The moving plate of an electromagnetic holding brake: springs push it onto a friction disc, and a magnet pulls it back 0.15 mm. Diameters are about the shaft's axis.

- Magnet: inner pole 60.1 to 74 mm, outer pole 90 to 108 mm; the plate must carry 1.1 mWb between them
- Friction lining: 74 to 91 mm, on the other side
- Six springs, 6.4 mm across, 424 N together, on a 99 mm circle at 0° and every 60°
- Three fixed posts, 7 mm across, on the same circle at 30°, 150° and 270°. They guide the plate and take its 6.1 N m
- A hub turns inside it, 58.7 mm over its corners
- The surrounding cup is 113 mm wide
- Axial room for the plate is 3.95 mm, including its travel; thickness tolerance ±0.012 mm
- Needed: 12,000 a year

The plate is part of the magnetic circuit, so it is mild steel S235. A flat outline at this volume is a stamping. The strip is 4 mm, and both faces are ground to 3.8 mm, since flatness and thickness set the magnet's gap.

Flux crosses from pole to pole. Its narrowest way is round the 74 mm circle: 1.1 mWb / (π × 74 × 3.8 mm²) gives 1.25 T, below saturation. The ring runs from 60 to 108 mm, so it covers both poles and clears the hub's corners.

Three slots, 7.3 mm wide and open at the rim, fit the posts with 0.15 mm a side, so the plate slides freely. Each takes 6.1 N m / (3 × 49.5 mm) = 41 N. Their inner ends stop at a radius of 45.85 mm, just outside the lining, so its rubbing track isn't cut. The springs press on solid metal between them.

The part in build123d (millimetres):

```python
"""Brake armature."""

import math
from build123d import *

BRAKE_D = 108
PLATE_BORE = 60
PLATE_T = 3.8
BRAKE_PCD = 99
BRAKE_ANGLE = 30
SPACER_D = 7
SPACER_PLAY = 0.3


def polar(r, angle):
    return r * math.cos(math.radians(angle)), r * math.sin(math.radians(angle))


def circle_of(pcd, count, start):
    return [polar(pcd / 2, start + 360 * k / count) for k in range(count)]


BRAKE_HOLES = circle_of(BRAKE_PCD, 3, BRAKE_ANGLE)

with BuildPart() as armature:
    with BuildSketch():
        Circle(BRAKE_D / 2)
        Circle(PLATE_BORE / 2, mode=Mode.SUBTRACT)
        with PolarLocations(BRAKE_PCD / 2 + SPACER_D / 2, len(BRAKE_HOLES), BRAKE_ANGLE):
            SlotCenterToCenter(SPACER_D, SPACER_D + SPACER_PLAY, mode=Mode.SUBTRACT)
    extrude(amount=PLATE_T)

result = armature.part
```
